The front of a serving robot's head holds a touchscreen and two loudspeakers above the tray opening. Datum: the middle of the screen's face, which leans 55° from level. Sizes are in that face unless noted.

- Touchscreen: glass 247 × 165 × 1.2 mm, to lie flush; the display behind it is 229 × 149 mm, and its back rests on the steel frame.
- Steel frame: flat, 12 mm behind the face; screw holes at ±130 mm, 28 mm below and 56 mm above.
- Loudspeakers: 50 mm, at ±165 mm and 9 mm below, against the back of the wall; ears 35 mm above and below their middles, 11 mm behind the face.
- Legs: their tops lie 202 mm lower and their fronts 77 mm further forward, measured plumb and level, from 212 to 245 mm to each side. Their front walls are 2.5 mm thick, with a hollow behind that is open at the top. The lower ends must not spring forward there.
- Tray opening: free up to 80 mm plumb below the datum.
- Shell of the head, the arch: ABS, 2.5 mm thick. Its front edge runs from leg to leg over the face, which fits inside it with a gap of 0.5 mm.
- Finger presses of 30 N.
- 2,400 a year.

Screen, speakers and legs all need one continuous face, so this is a single ABS moulding, 3 mm thick. It leans with the screen, turns down over a knee of R40 and runs on to the legs. Recess, openings, bosses and sound holes all point square to the screen, so the mould opens in that one direction.

The glass lies in a recess of 248 × 166 mm, 1.4 mm deep. A through opening of 230 × 150 mm takes the display. A ledge 9 mm wide at the sides and 8 mm above and below is left for bonding the glass. The bond is tape 0.2 mm thick, and the recess has depth for it: in one just as deep as the glass, 1.2 mm, the glass would stand 0.2 mm proud, not flush.

Bosses 12 mm deep meet the steel frame, which takes the finger's push; shorter ones hold the speakers' ears. All have pilot holes for 3.5 mm thread-forming screws.

Over each cone the sound holes are 2.1 mm, and 1.4 mm in the rest of the grille.

Each lower end has a tab, 22 mm wide and 2 mm thick. It hooks behind the leg's front wall and needs no screw.

CAD program (build123d, mm):

```python
"""Fascia. In its own plane: z = 0 is the face round the screen, and the origin is the screen's middle.
The head's lines, the tray opening and the tabs are first drawn in the robot's axes, z up from the floor and the front at -y; SCREEN brings them into this plane."""

import functools
import math
from build123d import *

SIDES = (-1, 1)  # left, right
FAR = 700
WALL, GAP, DRAFT = 2.5, 0.5, 1.0  # of the moulded covers
PILOT, BOSS_D = 2.8, 7  # for 3.5 thread-forming screws
CROWN_Z, SEAM_Z, ROOF_Z = 1275, 990, 1117
LEG_IN = 204
LEG_FRONT = -60
LEG_FLARE = (8, 15)
OPENING_R = 34
FASCIA_TOP, FASCIA_ANGLE, FASCIA_T, KNEE_Y, KNEE_R = 75, 55, 3, -59, 40
ARCH_ROWS = [(0, 192.5, 24, 0, 174, 0), (45, 192, 24, 42, 173.5, 0.1), (90, 190, 25, 84, 170.7, 1), (132, 186.3, 30, 122, 165, 3),
             (170, 178.5, 38, 156, 154.3, 7), (200, 165, 52, 184, 139, 14), (221, 145.5, 68, 205, 121.5, 26.5), (234, 122, 86, 220, 101, 44.5),
             (242, 94, 106, 229.5, 77, 70), (246.5, 63, 138, 236, 52, 112), (249, 32, 183, 240.7, 28, 167), (250, 1, 228, 244.4, 0, 216),
             (249.5, -32, 257, 246.7, -32, 250), (248, -66, 274, 248, -66, 268)]
SKIRT_DRAFT = 0.7
TAB_X, TAB_T, TAB_IN, TAB_DROP = (219, 241), 2, 3.4, 7  # a tab on each tip of the fascia, behind the leg's front wall
SCREEN_Y, GLASS_W, GLASS_H, GLASS_R, GLASS_T = 17, 247, 165, 8, 1.2
BOND_T = 0.2  # of the tape under the glass
LCD = (229, 149)
GRILLE_X, GRILLE_V, GRILLE_W, GRILLE_PITCH, GRILLE_HOLES = 168, -9, 60, (4.2, 3.6), (1.4, 2.1)
SPEAKER_X = 165
SPEAKER_EAR = 35
FRAME_DEEP = 12
FRAME_SCREWS = [(x * 130, v) for x in SIDES for v in (-28, 56)]
SLOPE = math.tan(math.radians(FASCIA_ANGLE))
SCREEN = Plane((0, SCREEN_Y, CROWN_Z - (FASCIA_TOP - SCREEN_Y) * SLOPE), x_dir=(1, 0, 0), z_dir=(0, -SLOPE, 1))


def lean(height, angle=DRAFT):
    return height * math.tan(math.radians(angle))


def post(x, y, z0, z1, d0, d1=None):
    """An upright cylinder, or a cone from d0 at its foot to d1."""
    foot = Plane((x, y, z0))
    return Solid.make_cylinder(d0 / 2, z1 - z0, foot) if d1 is None else Solid.make_cone(d0 / 2, d1 / 2, z1 - z0, foot)


def polygon(plane, points, rounds=()):
    """A face through the points; rounds gives the radius at each, or 0."""
    with BuildSketch(plane) as shape:
        add(Face(Wire.make_polygon(points if sum(a[0] * b[1] - a[1] * b[0] for a, b in zip(points, [*points[1:], points[0]])) > 0 else points[::-1])))
        for point, radius in zip(points, rounds):
            if radius:
                fillet(shape.vertices().sort_by_distance((*point, 0))[0], radius)
    return shape.sketch.face()


HEM_Z, NOSE_Y = SEAM_Z - 10, -80


@functools.cache
def rails(inset=0.0):
    """The lines that span the arch, from the left leg's front round the back to the right's: hem, foot of the bevel, crease, and the crease carried forward."""
    rows = [(-r[0], *r[1:3], -r[3], *r[4:]) for r in ARCH_ROWS[:0:-1]] + ARCH_ROWS
    hem, crease = [Vector(r[0], r[1], HEM_Z) for r in rows], [Vector(r[3], r[4], CROWN_Z - r[5]) for r in rows]
    along = lambda line, k: (line[min(k + 1, len(line) - 1)] - line[max(k - 1, 0)]).normalized()
    out = [Vector(-along(hem, k).Y, along(hem, k).X, 0) for k in range(len(rows))]
    foot = [Vector(r[0], r[1], CROWN_Z - r[2]) - n * lean(CROWN_Z - r[2] - HEM_Z, SKIRT_DRAFT) for r, n in zip(rows, out)]
    lines = []
    for k in range(len(rows)):
        run = along(crease, k)
        top, bevel = Vector(-run.Z, 0, run.X).normalized(), along(foot, k).cross(foot[k] - crease[k]).normalized()
        mitre = lambda a, b: (a + b) * (inset / (1 + a.dot(b)))
        points = [hem[k] - out[k] * inset, foot[k] - mitre(out[k], bevel), crease[k] - mitre(bevel, top)]
        if k in (0, len(rows) - 1):
            points = [Vector(math.copysign(abs(hem[k].X) - inset, hem[k].X), hem[k].Y, p.Z) for p in (hem[k], foot[k], crease[k])]
        lines.append([*points, Vector(points[2].X, NOSE_Y, points[2].Z)])
    steps = [0.0]
    for a, b in zip(foot, foot[1:]):
        steps.append(steps[-1] + (b - a).length)
    return [Edge.make_spline(list(line), parameters=steps) for line in zip(*lines)]


def fascia_line(inset):
    """The fascia's side view, (y, z) from above the crown, over the knee, to below the seam."""
    back, knee_y = inset / math.sin(math.radians(FASCIA_ANGLE)), KNEE_Y + inset
    knee_z = CROWN_Z - (FASCIA_TOP + back - knee_y) * SLOPE
    return [(FASCIA_TOP + back + 30 / SLOPE, CROWN_Z + 30), (knee_y, knee_z), (knee_y + (LEG_FRONT - KNEE_Y) * 1.5, knee_z - (knee_z - SEAM_Z) * 1.5)]


@functools.cache
def ahead(inset=0.0):
    """All that lies in front of the fascia's face, or of a face so far behind it."""
    line = fascia_line(inset)
    side = polygon(Plane.YZ.offset(-FAR / 2), [*line, (-FAR / 2, line[2][1]), (-FAR / 2, line[0][1])], [0, KNEE_R - inset])
    return Solid.extrude(side, (FAR, 0, 0))


def on_fascia(x, z):
    """Where the point of the fascia's face at that x and z lies in the fascia's own plane."""
    (y0, z0), (y1, z1), (y2, z2) = fascia_line(0)
    y = y1 + (z - z1) * ((y0 - y1) / (z0 - z1) if z > z1 else (y2 - y1) / (z2 - z1))
    return tuple(SCREEN.to_local_coords(Vector(x, y, z)))[:2]


def fascia_plan():
    rim, x = rails(WALL + GAP)[3], LEG_IN + LEG_FLARE[0]
    edge = [p for p in (rim @ (k / 60) for k in range(61)) if p.Z > SEAM_Z + 30]
    toe = on_fascia(LINER_OUT, SEAM_Z + 2.4)
    roof, radius = on_fascia(0, ROOF_Z)[1], OPENING_R + 12
    with BuildSketch(Plane.XY.offset(10)) as plan:
        with BuildLine():
            top = Spline([(-toe[0], toe[1]), *(on_fascia(p.X, p.Z) for p in edge), toe])
            Line(top @ 0, top @ 1)
        make_face()
        add(polygon(Plane.XY, [(-x - 0.5, toe[1] - 5), (x + 0.5, toe[1] - 5), (x - 1, roof), (1 - x, roof)], [0, 0, radius, radius]), mode=Mode.SUBTRACT)
    return plan.sketch.face()


def grille():
    """Hole centres of the right grille with their sizes: larger over the speaker's cone, and the outer top corner left off."""
    (du, dv), half = GRILLE_PITCH, GRILLE_W / 2
    spots = [(du * (i + k % 2 / 2), dv * k) for k in range(-8, 9) for i in range(-7, 8)]
    spots = [(u, v) for u, v in spots if abs(u) < half and v < half - max(u, 0) ** 2 / 60]
    return [(GRILLE_X + u, GRILLE_V + v, GRILLE_HOLES[math.hypot(GRILLE_X + u - SPEAKER_X, v) < 18]) for u, v in spots]


SPEAKER_SCREWS = [(side * SPEAKER_X, GRILLE_V + k * SPEAKER_EAR) for side in SIDES for k in SIDES]
SPEAKER_DEEP = 11


def tab_profile():
    """The side view of a tab, (y, z) from its root in the fascia's wall down to its tapered tip and back."""
    front, back, tip = LEG_FRONT + TAB_IN, LEG_FRONT + TAB_IN + TAB_T, SEAM_Z - TAB_DROP
    return [(LEG_FRONT + 2, SEAM_Z + 8), (back, SEAM_Z + 3), (back, tip), (back - 1, tip), (front, tip + 2), (front, SEAM_Z - 0.1), (LEG_FRONT + 2, SEAM_Z + 1.2)]


def at_tabs(profile):
    """A side view drawn across both tabs, in the fascia's own plane."""
    return [SCREEN.to_local_coords(Solid.extrude(polygon(Plane.YZ.offset(side * TAB_X[0]), profile), (side * (TAB_X[1] - TAB_X[0]), 0, 0))) for side in SIDES]


LINER_OUT = ARCH_ROWS[-1][0] - WALL - GAP

bosses = [(*p, FRAME_DEEP) for p in FRAME_SCREWS] + [(*p, SPEAKER_DEEP) for p in SPEAKER_SCREWS]
with BuildPart() as fascia:
    extrude(fascia_plan(), amount=110, dir=(0, 0, -1))
    add(SCREEN.to_local_coords(ahead(FASCIA_T)), mode=Mode.INTERSECT)
    add(SCREEN.to_local_coords(ahead()), mode=Mode.SUBTRACT)
    add([post(u, v, -deep, -1, BOSS_D - 0.3, BOSS_D) for u, v, deep in bosses])
    add(at_tabs(tab_profile()))
    add([post(u, v, -deep, -2, PILOT + 0.1, PILOT - 0.1) for u, v, deep in bosses], mode=Mode.SUBTRACT)
    with BuildSketch():
        RectangleRounded(GLASS_W + 1, GLASS_H + 1, GLASS_R + 0.5)
    extrude(amount=-GLASS_T - BOND_T, mode=Mode.SUBTRACT)
    with BuildSketch():
        RectangleRounded(LCD[0] + 1, LCD[1] + 1, 1.5)
    extrude(amount=-FASCIA_T - 1, mode=Mode.SUBTRACT)
    add([post(side * u, v, -FASCIA_T - 1, 1, d) for side in SIDES for u, v, d in grille()], mode=Mode.SUBTRACT)

result = fascia.part
```
